Right side of a bench tray sealer's welded base; 400 a year, wiped wet. Datum: x from mid-plane, y from front, z from bench (mm).

1. Weld to floor (z 25 to 28), console (y 0 to 78) and roller channel, all ending at x = 162.
2. Carry the lift-out die: 280 x 226, underside z = 222, centre y = 205. Keep |x| < 115 free for trays. M4 stud at (134, 295).
3. Load on the die's edge: 260 N down.
4. Hold an 8 mm pivot rod at y 389, z 257 (310 N radial, 800 N axial clamping) and an M6 stop rod at y 379.1, z 226.2 (300 N).
5. Mains inlet: opening 27.5 x 32 at y 42, z 70; M3 screws 40 apart along y.
6. M4 harness clip at y 420, z 120; hide the harness (x 153 to 161, y 432) from behind.
7. Clear the shut lid's handle nuts (y −3, z 197, out to x = 174) and its arm (x 157 to 160), which drops below z = 222 ahead of y = 52.

One piece of 3 mm 304 sheet can be web, die ledge, hinge ear and rear cover, so I laser it and fold it twice. Stainless suits the wet wiping.

The top flange is 40 mm wide and reaches in to x = 125, so 15 mm of it lies under the die. With all 260 N at its tip, the stress is 260 x 37 / (226 x 3² / 6) = 28 MPa. It starts at y = 65, behind the place where the lid arm drops. The web's front edge slopes back from z = 138, because a square corner would meet the handle nuts.

The ear rises to z = 270 and leaves about 9 mm of steel round the pivot hole. That hole is 8.1 mm and is drilled after welding, so that both walls line up. A 4 mm slot separates ear and flange, so the bend ends cleanly.

The 21 mm rear flange covers the harness. A V window and slanted slots lighten the web. There are also two plain 5 mm holes.

CAD program (CadQuery, mm):

```python
"""Right wall."""

from math import radians, tan
import cadquery as cq

PLATE = 3
HALF_W = 165
LENGTH = 445
FOOT_H = 25
INSIDE = HALF_W - PLATE
DECK_Z, DECK_W, DECK_FRONT, DECK_REAR, DECK_R = 222, 40, 65, 356, 18  # the flanges that carry the die
KNEE_Z = 138
REAR_Z = 212
REAR_W = 21
EAR_Z, EAR_FRONT, EAR_REAR, EAR_R, RELIEF = 270, 379, 398, 12, 4
VENT_Y, VENT_Z, VENT_HALF, VENT_H, VENT_ANGLE = 237, 54, 103, 134, 56
WINDOW_HALF, WINDOW_R, SLOT_W, SLOTS = 14, 7, 11.5, 4
DECK_HOLE_X = 141
EAR_HOLE_AT = (379, 212)
INLET_AT, INLET_CUT, INLET_PITCH = (42, 70), (27.5, 32), 40  # IEC 60320 C14 inlet in the right wall
WALL_CLIP_AT = (420, 120)
DIE_Y = 205
STUD_X = 134
STUD_Y = 90
STUD_HOLE = 4.1
PIVOT_Y, PIVOT_Z, OPEN = 389, 257, 99
EAR_BORE = 8.1
STOP_AT = (32, -5)
CLEAR = {4: 4.5, 6: 6.6, 8: 9}
LID = cq.Location((0, PIVOT_Y, PIVOT_Z), (1, 0, 0), -OPEN)
_, STOP_Y, STOP_Z = (LID * cq.Location((0, *STOP_AT))).toTuple()[0]


def folded(plane, edge, width):
    """Section of a flange folded inwards from the wall; its outer face lies at edge."""
    return (
        plane.moveTo(HALF_W, edge - 3 * PLATE)
        .vLine(PLATE)
        .tangentArcPoint((-2 * PLATE, 2 * PLATE))
        .hLineTo(HALF_W - width)
        .vLine(-PLATE)
        .hLineTo(HALF_W - 2 * PLATE)
        .tangentArcPoint((PLATE, -PLATE))
        .vLineTo(edge - 3 * PLATE)
        .close()
    )


def vents():
    """The V window, and four slanted slots on each side of it."""
    run = VENT_H / tan(radians(VENT_ANGLE))
    window = (
        cq.Workplane("YZ")
        .polyline([(-WINDOW_HALF, 0), (WINDOW_HALF, 0), (WINDOW_HALF + run, VENT_H), (-WINDOW_HALF - run, VENT_H)])
        .close()
        .extrude(PLATE)
        .edges("|X and >Z")
        .fillet(WINDOW_R)
    )
    slots = cq.Workplane("YZ")
    for i in range(SLOTS):
        y = WINDOW_HALF + SLOT_W * (2 * i + 1)
        slots = slots.polyline([(y, 0), (y + SLOT_W, 0), (y + SLOT_W + run, VENT_H), (y + run, VENT_H)]).close()
    slots = slots.extrude(PLATE).intersect(cq.Workplane("YZ").rect(2 * VENT_HALF, 2 * VENT_H).extrude(PLATE))
    return window.union(slots).union(slots.mirror("XZ"))


def side_wall():
    top, rear = DECK_Z - 2 * PLATE, LENGTH - 2 * PLATE  # where the bends begin
    inside = cq.Workplane("YZ", origin=(INSIDE, 0, 0))
    web = (
        inside.polyline([(0, FOOT_H), (rear, FOOT_H), (rear, top), (EAR_REAR, EAR_Z), (EAR_FRONT, EAR_Z),
                         (DECK_REAR + RELIEF, top), (DECK_FRONT, top), (0, KNEE_Z)])
        .close()
        .extrude(PLATE)
        .edges("|X and >Z")
        .fillet(EAR_R)
    )
    relief = (
        cq.Workplane("YZ", origin=(INSIDE, DECK_REAR + RELIEF / 2, top))
        .slot2D(2 * RELIEF, RELIEF, 90)
        .extrude(PLATE)
    )
    holes = (
        cq.Workplane("YZ", origin=(INSIDE, 0, 0))
        .moveTo(PIVOT_Y, PIVOT_Z).circle(EAR_BORE / 2)
        .moveTo(STOP_Y, STOP_Z).circle(CLEAR[6] / 2)
        .moveTo(*EAR_HOLE_AT).circle(5 / 2)
        .extrude(PLATE)
    )
    web = web.cut(relief).cut(vents().translate((INSIDE, VENT_Y, VENT_Z))).cut(holes)

    deck = (
        folded(cq.Workplane("XZ", origin=(0, DECK_REAR, 0)), DECK_Z, DECK_W)
        .extrude(DECK_REAR - DECK_FRONT)
        .edges("|Z and <X")
        .fillet(DECK_R)
    )
    deck_holes = (
        cq.Workplane("XY", origin=(0, 0, DECK_Z))
        .moveTo(DECK_HOLE_X, DIE_Y).circle(2.5)
        .moveTo(STUD_X, DIE_Y + STUD_Y).circle(STUD_HOLE / 2)
        .extrude(-PLATE)
    )
    back = folded(cq.Workplane("XY", origin=(0, 0, FOOT_H)), LENGTH, REAR_W).extrude(REAR_Z - FOOT_H)
    return web.union(deck.cut(deck_holes)).union(back)


inlet = (
    cq.Workplane("YZ", origin=(INSIDE, *INLET_AT))
    .rect(*INLET_CUT)
    .extrude(PLATE)
    .edges("|X")
    .fillet(2)
)
inlet_screws = (
    cq.Workplane("YZ", origin=(INSIDE, *INLET_AT))
    .pushPoints([(-INLET_PITCH / 2, 0), (INLET_PITCH / 2, 0)])
    .circle(1.5)  # M3
    .extrude(PLATE)
)
wall_clip = cq.Workplane("YZ", origin=(INSIDE, *WALL_CLIP_AT)).circle(CLEAR[4] / 2).extrude(PLATE)

result = side_wall().cut(inlet).cut(inlet_screws).cut(wall_clip)
```
